Design the conductor of an induction rotor that gives 0.88 N m in a two-pole field turning at 24,000 rpm, with 10% slip allowed; 5,000 are needed a year. It fills 16 closed slots in a laminated core 31.4 mm across and 90 mm long, each slot 4.2 mm high radially and 3.1 mm wide with round ends, centred on a 26 mm circle and twisted 20 degrees over the length, and it joins them electrically at both ends. Beyond the core's faces the stator leaves an opening of 33.4 mm for the first 2.5 mm, at its slot wedges, 33.9 mm up to 6 mm, at the coils' straight legs, and 35 mm from there on; the shaft inside is 21 mm across in front and 17.6 mm behind, and there is room for 13 mm in front and 26 mm behind; the finished rotor is balanced in two planes by removing metal from this part alone.

Sixteen closed, twisted slots cannot take straight loose bars, so I die-cast bars and end rings in one shot through the core. A380 casts well but conducts less well than pure aluminium, which costs slip. At 10% slip the rotor sheds 0.88 N m x 251 rad/s = 221 W.

With two poles, a ring carries 1 / (2 x sin 11.25°) = 2.56 times a bar's current. A bar has 11 mm², so the ring needs 28 mm². Its first 7 mm give 4.4 x 7 = 31 mm². Another 5 mm forms a collar at each end that can be cut into for balance without starving the ring.

At the core the rings measure 31 mm outside and 21.6 mm inside. They cover the bars, clear the slot wedges by 1.2 mm and the coils by 1.45 mm, and clear the front of the shaft by 0.3 mm. Drafts of 1.5 degrees outside and 3 degrees inside free them from the die. Spinning stresses the rim by about 2,700 x 39² = 4 MPa.

CAD program (CadQuery, mm):

```python
"""Rotor cage."""

from math import radians, tan
import cadquery as cq

CORE_L = 90
SLOTS = 18
BARS, BAR_H, BAR_W, BAR_CIRCLE, SKEW = 16, 4.2, 3.1, 26, 360 / SLOTS  # skewed by one stator slot
RING_ID, RING_OD, RING_L, RING_DRAFT = 21.6, 31, 7, 1.5
BALANCE_L = 5  # a collar cast on each end ring is cut into to balance the rotor in two planes


def spread(length, angle):
    """How much a cone's diameter changes over a length."""
    return 2 * length * tan(radians(angle))


def half_section(outside, inside):
    return cq.Workplane("XZ").polyline([(d / 2, z) for d, z in outside + inside[::-1]]).close()


def skewed_bars():
    return (
        cq.Workplane("XY")
        .polarArray(BAR_CIRCLE / 2, 0, 360, BARS)
        .slot2D(BAR_H, BAR_W)
        .twistExtrude(CORE_L, SKEW)
    )


RING_H = RING_L + BALANCE_L
RING_TAPER = spread(RING_H, RING_DRAFT)
END_RINGS = [([(RING_OD, root), (RING_OD - RING_TAPER, tip)], [(RING_ID, root), (RING_ID + 2 * RING_TAPER, tip)]) for root, tip in ((0, -RING_H), (CORE_L, CORE_L + RING_H))]

cage = skewed_bars()
for ring in END_RINGS:
    cage = cage.union(half_section(*ring).revolve(360, (0, 0, 0), (0, 1, 0)))

result = cage
```
